This part joins a robot arm's upright axis to its shoulder. Datum: the upright axis, at the output face of its gear.

- Gear below: output 112 mm across, eight M6 on 100 mm, tightened from above. A 32 mm cable tube is pressed in at the centre.
- The base, 198 mm across, ends 2 mm below the datum; keep spray out of the gap.
- Shoulder axis: 25 mm forward, 178 mm up.
- The link arm, 116 mm wide and 86 mm in radius there, swings from 100° back to 135° forward. On its right a hub, 150 mm across, stands 3 mm out.
- Shoulder gear, right: flange 142 mm, twelve M5 on 132 mm, seated 82 mm from the middle.
- Bearing trunnion, left: spigot 126 mm, six M4 on 136 mm.
- Covers, both sides: six M4 each, seated 85 mm from the middle. Lid above the lower gear's screws: four M4.
- Shoulder torque: 484 N m peak.
- End stop: a 24 mm sleeved pin behind the axis, 126 mm out, from 15 mm below to 13 mm above the datum. Turn ±170°; 20 kN in a crash.
- 60 a year.

The link arm needs support on both sides, so the column is a fork. Its cheeks stand 124 mm apart, 4 mm clear of the link arm on each side, and are 23 mm thick. The right one is faced 2 mm back round the hub, which leaves 3 mm there. A hollow body with a floor, a deck and two cheeks suits sand casting in A356, treated to T6 before machining. One set-up finishes both shoulder seats, so gear and trunnion share an axis.

The floor is 10 mm thick where the gear's screws clamp it. Above them the deck has a 104 mm square window, through which a key reaches all eight. Below, a skirt overlaps the base by 12 mm with a 4 mm gap, so that spray has no straight way in.

The stop lug is 15 mm wide at its end, which lets the column turn 171° before it touches the pin. Its root spreads to 48 mm with 13 mm fillets. At 20 kN, bending there is about 150 MPa. That is close to the alloy's limit, so the lug is inspected after a crash.

CAD program (build123d, mm):

```python
"""Column. The origin is on the upright axis, 222 mm below the brief's datum; x points forward, y left and z up."""

import functools
import math
from collections import namedtuple
from build123d import *

SHOULDER_X = 25
SHOULDER_Z = 400
WALL = 7
Gear = namedtuple("Gear", "d pcd m count out_d out_pcd out_m out_angles out_l flange_l front back cup_r hub ratio")
EIGHT = tuple(22.5 + 45 * k for k in range(8))
A1_GEAR = Gear(142, 132, 5, 12, 112, 100, 6, EIGHT, 24, 22, 5, 9, 41, 52, 100)
A2_GEAR = A1_GEAR._replace(out_l=21, flange_l=25, hub=30, ratio=160)
A2_RECESS = 3
A1_SEAT_Z = 176
A1_OUT_Z = A1_SEAT_Z + A1_GEAR.flange_l + A1_GEAR.out_l
COLUMN_D, COLUMN_Z, RING_TOP, DECK_Z, COLUMN_FLOOR_T = 222, 208, 230, 293, 10
CHEEK_IN, CHEEK_OUT, CHEEK_POCKET, DECK_WINDOW = 62, 85, 75, 104
COLUMN_OUTLINE = ((150, 190, 25), (150, 305, -62), (SHOULDER_X, SHOULDER_Z, 87), (110, 255, 222), (-88, 190, 25))
COLUMN_TAPER = ((CHEEK_IN - 4, 0), (CHEEK_OUT + 3, 2), (140, 17))
COLUMN_ROWS = ((225, -110, 110, 110, 2), (250, -110, 110, 110, 2), (275, -110, 112, 110.5, 2), (300, -108, 122, 114, 2.05), (325, -103, 139, 122, 2.2),
               (350, -97, 154, 129, 2.35), (375, -93, 162, 133, 2.45), (400, -92, 165, 135, 2.5), (425, -93, 164, 135, 2.5), (450, -96, 160, 134, 2.5),
               (475, -98, 155, 131, 2.5), (500, -100, 150, 126, 2.5))
DECK_LINE = ((-135, 278), (-92, DECK_Z), (56, DECK_Z), (135, 209))
COLUMN_WINDOW = ((26, 250, 10), (26, 271, 10), (-26, 271, 10), (-26, 250, 10))
COLUMN_POCKET = ((20, 275, 10), (20, 345, 10), (-20, 345, 10), (-20, 275, 10))
LID_OUTLINE = ((46, -51, 8), (46, 51, 8), (-78, 51, 8), (-78, -51, 8))
PAD_W = 20
PAD_Y = 48
STOP_LUG_W, STOP_LUG_ROOT_W, STOP_LUG_FILLET = 15, 48, 13
STOP_LUG_OUTLINE = ((106, 209.5, 1), (131, 218, 2), (131, 224, 2), (120, 235, 2), (106, 236, 1))
HUB_D = 150
Guard = namedtuple("Guard", "d bore length pilot flange floor bush_l bush_flange bush_flange_t play")
A1_TUBE = Guard(30, 25, 150, 32, 62, COLUMN_FLOOR_T, 9, 42, 2, 0.3)
TUBE_FLANGE_T = 2
PITCH = {2.5: 0.45, 3: 0.5, 4: 0.7, 5: 0.8, 6: 1, 8: 1.25, 10: 1.5, 12: 1.75, 16: 1.5, 33: 1.5}
CLEARANCE = {2.5: 2.9, 3: 3.4, 4: 4.5, 5: 5.5, 6: 6.6, 8: 9, 10: 11, 12: 13.5, 16: 17.5}
CAP_HEAD = {2.5: (4.5, 2), 3: (5.5, 2.5), 4: (7, 3), 5: (8.5, 4), 6: (10, 5), 8: (13, 6), 10: (16, 8)}  # ISO 4762: head, key
FIT, LEAD_IN = 0.02, 0.5  # clearance of the shoulder gear's seat, added to the bore; chamfer at the mouths of bores
SEAT_PLAY = 0.06  # on the bore, where the pilot belongs to a bought unit


def top(z, x=0, y=0):
    return Plane((x, y, z), (1, 0, 0), (0, 0, 1))


def under(z, x=0, y=0):
    return Plane((x, y, z), (1, 0, 0), (0, 0, -1))


def right(y, x=0, z=0):
    return Plane((x, -y, z), (1, 0, 0), (0, -1, 0))


def left(y, x=0, z=0):
    return Plane((x, y, z), (1, 0, 0), (0, 1, 0))


def polar(pcd, angles, u=0, v=0):
    return [(u + pcd / 2 * math.cos(math.radians(a)), v + pcd / 2 * math.sin(math.radians(a))) for a in angles]


def ring(pcd, count):
    return polar(pcd, [(k + 0.5) * 360 / count for k in range(count)])


def corners(w, h, u=0, v=0):
    return [(u + a * w / 2, v + b * h / 2) for a, b in ((1, 1), (-1, 1), (-1, -1), (1, -1))]


def flipped(spots):
    return [(u, -v) for u, v in spots]


Holes = namedtuple("Holes", "face spots d depth tap thread sink blind ream cone", defaults=(0, 0, None, False, False, 0))
Bore = namedtuple("Bore", "face d depth lead", defaults=(LEAD_IN,))
CENTRE = [(0, 0)]


def tapped(face, spots, m, depth, through=False):
    if through:
        return Holes(face, spots, round(m - PITCH[m] + 0.01, 1), depth, m, depth)
    return Holes(face, spots, round(m - PITCH[m] + 0.01, 1), depth + 3 * PITCH[m], m, depth, blind=True)


def clear(face, spots, m, depth, sink=0):
    return Holes(face, spots, CLEARANCE[m], depth, sink=(math.ceil(CAP_HEAD[m][0] + 0.5), sink) if sink else None)


def gauge_tap(face):
    return tapped(face, CENTRE, 5, 7.5, True)


def flange_ring(gear):
    return ring(gear.pcd, gear.count)


def output_ring(gear):
    return polar(gear.out_pcd, gear.out_angles)


COLUMN_PILOT = Bore(under(A1_OUT_Z - 3), A1_GEAR.out_d + SEAT_PLAY, 3)
COLUMN_TUBE_SEAT = Bore(under(A1_OUT_Z), A1_TUBE.flange + 0.5, TUBE_FLANGE_T)
COLUMN_TUBE_BORE = Bore(under(A1_OUT_Z + TUBE_FLANGE_T), A1_TUBE.pilot, COLUMN_FLOOR_T - TUBE_FLANGE_T)
COLUMN_HOLES = clear(under(A1_OUT_Z), output_ring(A1_GEAR), 6, COLUMN_FLOOR_T)
A2_WAY_D, A2_TRUNNION_D, A2_TRUNNION_PILOT = 120, 146, 126
A2_GEAR_SEAT = Bore(right(CHEEK_OUT, SHOULDER_X, SHOULDER_Z), A2_GEAR.d + FIT, A2_RECESS)
A2_GEAR_BORE = Bore(A2_GEAR_SEAT.face.offset(-A2_RECESS), A2_WAY_D, CHEEK_OUT - CHEEK_IN - A2_RECESS)
HUB_RELIEF = Bore(left(-CHEEK_IN, SHOULDER_X, SHOULDER_Z), HUB_D + 6, 2, 0)  # back-faced, so that the hub runs against no cast face
A2_TAPS = tapped(A2_GEAR_BORE.face, flange_ring(A2_GEAR), 5, 12)
A2_TRUNNION_SEAT = Bore(left(CHEEK_OUT, SHOULDER_X, SHOULDER_Z), A2_TRUNNION_D + 1, CHEEK_OUT - CHEEK_POCKET)
A2_TRUNNION_BORE = Bore(left(CHEEK_POCKET, SHOULDER_X, SHOULDER_Z), A2_TRUNNION_PILOT, CHEEK_POCKET - CHEEK_IN)
A2_TRUNNION_TAPS = tapped(A2_TRUNNION_BORE.face, ring(136, 6), 4, CHEEK_POCKET - CHEEK_IN, True)
SHOULDER_ANGLES = (-20, 50, 125)
SHOULDER_SPOTS = polar(157, SHOULDER_ANGLES, SHOULDER_X, SHOULDER_Z) + [(-64, 360), (-50, 240), (50, 240)]
SHOULDER_TAPS = [tapped(right(CHEEK_OUT), SHOULDER_SPOTS, 4, 8), tapped(left(CHEEK_OUT), flipped(SHOULDER_SPOTS), 4, 8)]
HOSE_ARM_SPOTS = ((-48, 266), (-48, 306))
HOSE_ARM_TAPS = tapped(left(CHEEK_OUT), flipped(HOSE_ARM_SPOTS), 6, 12)
LID_TAPS = tapped(top(DECK_Z), [(u, v if u > 0 else math.copysign(PAD_Y - PAD_W, v)) for u, v, _ in LID_OUTLINE], 4, 8)
A1_GAUGE_Z = 216
A4_GAUGE_X = 120
GAUGE_SEAT_D = 14
GAUGE_LUG_R = 8
(A2_GAUGE_AT,), (A3_GAUGE_AT,) = polar(196, (130,)), polar(156, (75,))
A1_GAUGE_SEAT, A4_GAUGE_SEAT = Bore(right(COLUMN_D / 2, 0, A1_GAUGE_Z), GAUGE_SEAT_D, 3, 0), Bore(right(57, A4_GAUGE_X), GAUGE_SEAT_D, 3.5, 0)
A1_GAUGE_TAP, A4_GAUGE_TAP = (gauge_tap(seat.face.offset(-seat.depth)) for seat in (A1_GAUGE_SEAT, A4_GAUGE_SEAT))
A2_GAUGE_TAP = gauge_tap(left(CHEEK_IN + 5, SHOULDER_X + A2_GAUGE_AT[0], SHOULDER_Z + A2_GAUGE_AT[1]))
COLUMN_TIE_TAP = tapped(left(CHEEK_POCKET, 0, 310), CENTRE, 3, 7)
COLUMN_EARTH_TAP = tapped(left(CHEEK_POCKET, 20, 297), CENTRE, 4, 8)
ON_FACE = (Align.CENTER, Align.CENTER, Align.MIN)
CUT, KEEP = Mode.SUBTRACT, Mode.INTERSECT


def arcs_of(circles, inset=0):
    """Start, middle and end of the outline's arc on each circle; straight tangents join the arcs."""
    normals = []
    for (u0, v0, r0), (u1, v1, r1) in zip(circles, [*circles[1:], circles[0]]):
        normals.append(math.atan2(v1 - v0, u1 - u0) - math.acos((r0 - r1) / math.hypot(u1 - u0, v1 - v0)))
    arcs = []
    for k, (u, v, r) in enumerate(circles):
        turn = (normals[k] - normals[k - 1]) % math.tau - (math.tau if r < 0 else 0)
        arcs.append([(u + (r - inset) * math.cos(normals[k - 1] + f * turn), v + (r - inset) * math.sin(normals[k - 1] + f * turn)) for f in (0, 0.5, 1)])
    return arcs


def outline(face, circles, inset=0):
    arcs = arcs_of(circles, inset)
    with BuildSketch(face) as sketch:
        with BuildLine():
            for before, arc in zip([arcs[-1], *arcs], arcs):
                Line(before[2], arc[0])
                ThreePointArc(*arc)
        make_face()
    return sketch.sketch


def rounded(w, h, r, u=0, v=0):
    return [(*spot, r) for spot in corners(w - 2 * r, h - 2 * r, u, v)]


def slab(face, circles, z0, z1, mode=Mode.ADD, inset=0):
    extrude(outline(face.offset(z0), circles, inset), z1 - z0, dir=face.z_dir, mode=mode)


def prism(face, points, z0, z1, mode=Mode.ADD):
    """A polygon, extruded; a third number rounds that corner."""
    with BuildSketch(face.offset(z0)) as sketch:
        with BuildLine():
            Polyline([p[:2] for p in points], close=True)
        make_face()
        for p in points:
            if len(p) > 2 and p[2]:
                fillet(sketch.vertices().sort_by_distance((*p[:2], 0))[0], p[2])
    extrude(sketch.sketch, z1 - z0, dir=face.z_dir, mode=mode)


def rods(face, d, z0, z1, mode=Mode.ADD, spots=CENTRE):
    with Locations([face.location * Pos(u, v, z0) for u, v in spots]):
        Cylinder(d / 2, z1 - z0, align=ON_FACE, mode=mode)


def block(xs, ys, zs, mode=Mode.ADD):
    with Locations((min(xs), min(ys), min(zs))):
        Box(*(abs(b - a) for a, b in (xs, ys, zs)), align=Align.MIN, mode=mode)


def spun(face, profile, mode=Mode.ADD):
    """A profile of (radius, height), revolved about the face's normal."""
    with BuildSketch(Plane(face.origin, face.x_dir, -face.y_dir)) as sketch:
        with BuildLine():
            Polyline(profile, close=True)
        make_face()
    revolve(sketch.sketch, Axis(face.origin, face.z_dir), mode=mode)


def bore(*bores):
    for b in bores:
        mouth = [(b.d / 2, -b.lead), (b.d / 2 + b.lead, 0)] if b.lead else [(b.d / 2, 0)]
        spun(b.face, [(0, 0), (0, -b.depth), (b.d / 2, -b.depth), *mouth], CUT)


def gauge_lug(tap, at):
    """A drafted lug that carries an M5 gauge, for the joint's zero position, beyond a cheek's rim; at is its place from the joint's axis."""
    circles = [(0, 0, GAUGE_LUG_R), (-at[0] / 4, at[1] / 4, 2 * GAUGE_LUG_R)]
    loft([outline(tap.face.offset(-depth), circles, -depth / 20) for depth in (0, 9)])


def drill(*patterns):
    for h in patterns:
        r, wide = h.d / 2, (h.tap or h.d) / 2
        if h.sink:
            profile = [(h.sink[0] / 2, 0), (h.sink[0] / 2, -h.sink[1]), (wide, -h.sink[1])]
        else:
            profile = [(h.cone / 2, 0), (wide, wide - h.cone / 2)] if h.cone else [(wide, 0)]
        if not h.blind:
            profile += [(wide, -h.depth), (0, -h.depth)]
        elif h.ream:
            profile += [(r, -h.depth), (r - 0.1, -h.depth), (r - 0.1, -h.depth - 1), (0, -h.depth - 1 - 0.6 * (r - 0.1))]
        else:
            profile += ([(wide, -h.thread), (r, -h.thread)] if h.tap else []) + [(r, -h.depth), (0, -h.depth - 0.6 * r)]
        with BuildPart(mode=Mode.PRIVATE) as tool:
            spun(Plane.XY, [(0, 0), *profile])
        with Locations([h.face.location * Pos(u, v) for u, v in h.spots]):
            add(tool.part, mode=CUT)


def tapered(circles, steps, mode=Mode.ADD, inset=0, ruled=True):
    """A side outline lofted across y; steps are (y, inset) for one half, the other is its mirror image."""
    across = [(-y, less) for y, less in steps[::-1] if y] + list(steps)
    loft([outline(right(-y), circles, inset + less) for y, less in across], ruled=ruled, mode=mode)


def oval(face, u0, u1, half, fullness):
    """A closed section from u0 to u1; fullness 2 is an ellipse, more is squarer."""
    def power(value):
        return math.copysign(abs(value) ** (2 / fullness), value)
    turns = [k * math.tau / 24 for k in range(24)]
    with BuildSketch(face) as sketch:
        with BuildLine():
            add(Edge.make_spline([Vector((u0 + u1) / 2 + (u1 - u0) / 2 * power(math.cos(t)), half * power(math.sin(t))) for t in turns], periodic=True, parameters=list(range(25))))
        make_face()
    return sketch.sketch


@functools.cache
def column_shape(inset=0):
    """The column with both its covers, above the ring."""
    with BuildPart() as shape:
        loft([oval(top(z), x0 + inset, x1 - inset, half - inset, fullness) for z, x0, x1, half, fullness in COLUMN_ROWS])
        tapered(COLUMN_OUTLINE, COLUMN_TAPER, KEEP, inset)
    return shape.part


def stop_lug():
    side = [(100, STOP_LUG_ROOT_W / 2), (108, STOP_LUG_ROOT_W / 2), (COLUMN_D / 2, STOP_LUG_W / 2, STOP_LUG_FILLET), (140, STOP_LUG_W / 2)]
    with BuildPart() as lug:
        tapered(STOP_LUG_OUTLINE, ((0, 0), (STOP_LUG_ROOT_W / 2 + 1, 0.6)))
        prism(top(0), side + [(x, -y, *r) for x, y, *r in side[::-1]], COLUMN_Z, DECK_Z, KEEP)
    return lug.part


def column_fork(half=CHEEK_IN, drop=0):
    with BuildPart() as fork:
        prism(right(0), [(x - drop * (x > 0) / 2, z - drop) for x, z in DECK_LINE] + [(135, 520), (-135, 520)], -half, half)
        add(stop_lug(), mode=CUT)
    return fork.part


@functools.cache
def column_skin(stock=0):
    with BuildPart() as skin:
        add(column_shape())
        block((-150, 150), (-CHEEK_OUT - stock, CHEEK_OUT + stock), (COLUMN_Z, 520), KEEP)
        rods(top(0), COLUMN_D, COLUMN_Z, RING_TOP)
        add(stop_lug())
        gauge_lug(A2_GAUGE_TAP, A2_GAUGE_AT)
    return skin.part


@functools.cache
def column_room():
    r, boss = COLUMN_D / 2 - WALL - 1, A1_GEAR.out_d / 2 + 5
    with BuildPart() as room:
        rods(top(0), 2 * r, A1_OUT_Z + COLUMN_FLOOR_T, DECK_Z)
        block((-150, 150), (WALL - CHEEK_OUT, CHEEK_OUT - WALL), (COLUMN_Z, DECK_Z), KEEP)
        add(column_fork(CHEEK_OUT, WALL), mode=CUT)
        slab(right(0), COLUMN_WINDOW, -CHEEK_OUT, CHEEK_OUT)
        slab(right(0), COLUMN_POCKET, -CHEEK_OUT, -CHEEK_POCKET)
        slab(top(DECK_Z), rounded(DECK_WINDOW, DECK_WINDOW, 30), -WALL - 2, 0)
        rods(top(DECK_Z), 14, -15, 0, CUT, LID_TAPS.spots)
        for taps in (*SHOULDER_TAPS, HOSE_ARM_TAPS):
            rods(taps.face, 20, -taps.depth - 5, 0, CUT, taps.spots)
        spun(Plane.XY, [(0, COLUMN_Z), (r, COLUMN_Z), (r, A1_OUT_Z - 1), (r - 3, A1_OUT_Z + 2), (boss + 3, A1_OUT_Z + 2), (boss, A1_OUT_Z - 3), (0, A1_OUT_Z - 3)])
    return room.part


with BuildPart() as column:
    add(column_skin())
    add(column_fork(), mode=CUT)
    add(column_room(), mode=CUT)
    bore(COLUMN_PILOT, COLUMN_TUBE_SEAT, COLUMN_TUBE_BORE, A2_GEAR_SEAT, A2_GEAR_BORE, HUB_RELIEF, A2_TRUNNION_SEAT, A2_TRUNNION_BORE, A1_GAUGE_SEAT)
    drill(COLUMN_HOLES, A2_TAPS, A2_TRUNNION_TAPS, *SHOULDER_TAPS, HOSE_ARM_TAPS, LID_TAPS, A1_GAUGE_TAP, A2_GAUGE_TAP, COLUMN_TIE_TAP, COLUMN_EARTH_TAP)

result = column.part
```
